Inner, fixed length of a drone's arm, between hub and folding joint.
- Datum: hub centre, measured outward along the arm.
- Clamps grip a 40 mm outside diameter from 81 to 145. Their pegs, 8 mm across and 1.5 high, point in from top and bottom at 113.
- The power board's rim is at 58; plugs need about 20 mm between it and the tube.
- A rubber collar seals on the tube from 164 to 177.
- The joint's socket covers it from 267 to a shoulder at 326. It is glued, with 3.2 mm rivets at 278 and 308, on four sides, and has 10 mm ports above and below at 293.
- Rotor leads with XT60 plugs run inside. A rubber bung, pressed 8 mm into the bore, closes the inner end round them; its 1.2 mm rim covers the sawn edge.
- Peak thrust of 150 N acts upward at 800.
- Rain can enter at the open joint. 12,000 a year.

Clamps and socket both want a plain 40 mm round, so this is sawn tube with drilled holes, and no end fittings. At the clamp's pegs the moment is at most 150 N × 0.687 m = 103 N·m. With the peg holes taken out, a 2 mm wall leaves a section modulus of 1,590 mm³ and gives 65 MPa, well inside what 6061-T6 bears, and leaves a 36 mm bore for the plugs. The wall is also deeper than the clamp's pegs, so they stay out of the bore.

It is 246 mm long, from the socket's shoulder to 1 mm past the clamp's inner edge, which leaves 22 mm to the board, 20.8 mm of it clear of the bung's rim. One jig drills the eight 3.3 mm rivet holes, the two ports and the two peg holes. A 3 mm hole underneath, between socket and hub, lets water out before it reaches the electronics. Black anodising follows the drilling, so the hole edges are covered too.

CAD program (CadQuery, mm):

```python
"""Stub. x runs outward along the arm from abreast of the fold pivot, which is PIVOT_R from the hub centre; z is up."""

import cadquery as cq

PIVOT_R = 335
TUBE_D = 40
DRAIN_D = 3
CLAMP_R = 113
KEY_D = 8
STUB_L, STUB_WALL, STUB_END = 246, 2, -9
STUB_DRAIN = -80                                            # underneath: lets out what runs in at an open hinge
RIVETS_X = (-57, -27)
RIVET_HOLE = 3.3
PORT_X = -42
PORT_D = 10

start = STUB_END - STUB_L
stub = (
    cq.Workplane("YZ", origin=(start, 0, 0))
    .circle(TUBE_D / 2)
    .circle(TUBE_D / 2 - STUB_WALL)
    .extrude(STUB_L)
)
for plane in ("XY", "XZ"):
    rivets = (
        cq.Workplane(plane)
        .pushPoints([(x, 0) for x in RIVETS_X])
        .circle(RIVET_HOLE / 2)
        .extrude(TUBE_D, both=True)
    )
    stub = stub.cut(rivets)

port = cq.Workplane("XY").center(PORT_X, 0).circle(PORT_D / 2).extrude(TUBE_D, both=True)
key = cq.Workplane("XY").center(CLAMP_R - PIVOT_R, 0).circle(KEY_D / 2).extrude(TUBE_D, both=True)
drain = cq.Workplane("XY").center(STUB_DRAIN, 0).circle(DRAIN_D / 2).extrude(-TUBE_D)

result = stub.cut(port).cut(key).cut(drain)
```
